- Job: take 3 N m from a belt pulley at 1,290 rpm and drive a bronze worm wheel in a tool changer gearbox.
- Datum: the gearbox's motor end face; inward is plus.
- Pulley: bore 17 mm, −37 to −12 mm, key 5 × 5 × 20. Its nut: M17 × 1, −47 to −37 mm.
- Seal lips: on 20 mm between −5 and 3; on 35 mm between 101 and 108.
- Taper roller bearings: bore 25 mm, inner rings 15 mm wide, lying between 18 and 100 with their backs at those ends; preload set from the pulley's side.
- Wheel: 40 teeth, centred at 165 mm, 98 mm aside. It needs one right-hand thread, pitch diameter 35, lead 12.65 mm, 20° flanks.
- Wheel's forces: 1,060 N along the shaft, 385 N away from the wheel.
- Assembly: enters through a 64 mm bore, turning into the wheel.
- Oil at the thread, grease at the bearings.
- Hardened, we can grind only round and flat surfaces.
- 300 a year.

Because the worm enters from the motor end, both bearings sit on that side and the thread overhangs them. It is 43 mm across and 60 mm long, and passes the 64 mm bore.

The flanks need a hard skin that we cannot grind afterwards. I turn the shaft from 31CrMoV9, cut the thread to size, nitride it and polish the flanks. Nitriding distorts little. Bearing seats and seal lands are round, so they are ground.

Beside the thread the neck is 24.4 mm, just under the 25 mm root, so that the cutter runs out freely. The hardest worked section is the 24 mm relief at the inner bearing, 66 mm from the mesh. Bending away from the wheel is 385 × 66 + 1,060 × 17.5 = 44,000 N mm there. The 3 N m adds 3,000 / 17.5 = 171 N crosswise, which bends it by 171 × 66 = 11,300 N mm. Together that is √(44,000² + 11,300²) = 45,400 N mm, and 45,400 / 1,357 = 33 MPa.

The 35 mm seal land is also the inner bearing's shoulder. An M25 × 1.5 thread in front of the outer bearing takes the nut that sets the preload. The pulley sits against a 20 mm shoulder, and a nut on an M17 × 1 thread at the shaft's end holds it there.

The model, in CadQuery:

```python
"""Worm shaft."""

import math
import cadquery as cq

CAM_Y = 165
MODULE = 4
WORM_PD = 35
WORM_HALF = 30
WORM_TIP_GAP = 3
HELIX = math.degrees(math.asin(MODULE / WORM_PD))
AXIAL_MODULE = MODULE / math.cos(math.radians(HELIX))
WORM_OD, WORM_ROOT, WORM_LEAD = WORM_PD + 2 * MODULE, WORM_PD - 2.5 * MODULE, math.pi * AXIAL_MODULE
BELT_W = 20
BELT_Y = -24.5
PULLEY_W = BELT_W + 5
WORM_SPAN = (18, 100)
WORM_GREASE_SEAL = (35, 52, 7)
WORM_NOSE = (60, WORM_SPAN[1] + 1 + WORM_GREASE_SEAL[2])
PULLEY_KEY = (5, 5, 20)
WORM = [-49, (16.99, BELT_Y + PULLEY_W / 2, 1), (20, 5, 0.4), (25, 17, 1), (22.6, 20), (25.015, 36), (24.4, 82), (25.015, 98), (24, WORM_SPAN[1]), (WORM_GREASE_SEAL[0], WORM_NOSE[1] + 1, 1),
        (24.4, CAM_Y - WORM_HALF), (WORM_OD, CAM_Y + WORM_HALF, 2)]


def contour(steps):
    """(radius, z) along a stepped outside, its sharp corners chamfered."""
    points, z, steps = [], steps[0], steps[1:]
    for k, (d, end, *edge) in enumerate(steps):
        drops = [(d - steps[n][0]) / 2 if 0 <= n < len(steps) else 9 for n in (k - 1, k + 1)]
        first, last = [min(edge[0] if edge else 0.5, drop) if drop > 0.45 else 0 for drop in drops]
        points += [(d / 2 - first, z), (d / 2, z + first), (d / 2, end - last), (d / 2 - last, end)]
        z = end
    return [p for k, p in enumerate(points) if k == 0 or math.dist(p, points[k - 1]) > 1e-6]


def turned(steps):
    """Stepped shaft with a conical centre hole in each end."""
    bottom, top = steps[0], steps[-1][1]
    points = [(0, bottom + 4.33), (2.5, bottom), *contour(steps), (2.5, top), (0, top - 4.33)]
    return cq.Workplane("XZ").polyline(points).close().revolve(360, (0, 0, 0), (0, 1, 0))


def make_key(key, d, z):
    """A key that lies on +x in a shaft of d, its length along the shaft."""
    wide, high, long = key
    underside = d / 2 - {10: 5, 5: 3}[wide]
    return cq.Workplane("YZ", origin=(underside, 0, z)).slot2D(long, wide, 90).extrude(high)


deep = (WORM_OD - WORM_ROOT) / 2 + 1
mouth = WORM_TIP_GAP / 2 + deep * math.tan(math.radians(20))
helix = cq.Wire.makeHelix(WORM_LEAD, WORM_LEAD, WORM_ROOT / 2)
turn = (
    cq.Workplane("XZ")
    .polyline([(WORM_ROOT / 2, -WORM_TIP_GAP / 2), (WORM_ROOT / 2 + deep, -mouth), (WORM_ROOT / 2 + deep, mouth), (WORM_ROOT / 2, WORM_TIP_GAP / 2)])
    .close()
    .sweep(cq.Workplane(obj=helix), isFrenet=True)
)

worm = turned(WORM).rotate((0, 0, 0), (0, 0, 1), 90)
for k in range(-3, 3):
    worm = worm.cut(turn.translate((0, 0, CAM_Y + k * WORM_LEAD)))
worm = worm.cut(make_key(PULLEY_KEY, 17, BELT_Y))

result = worm
```
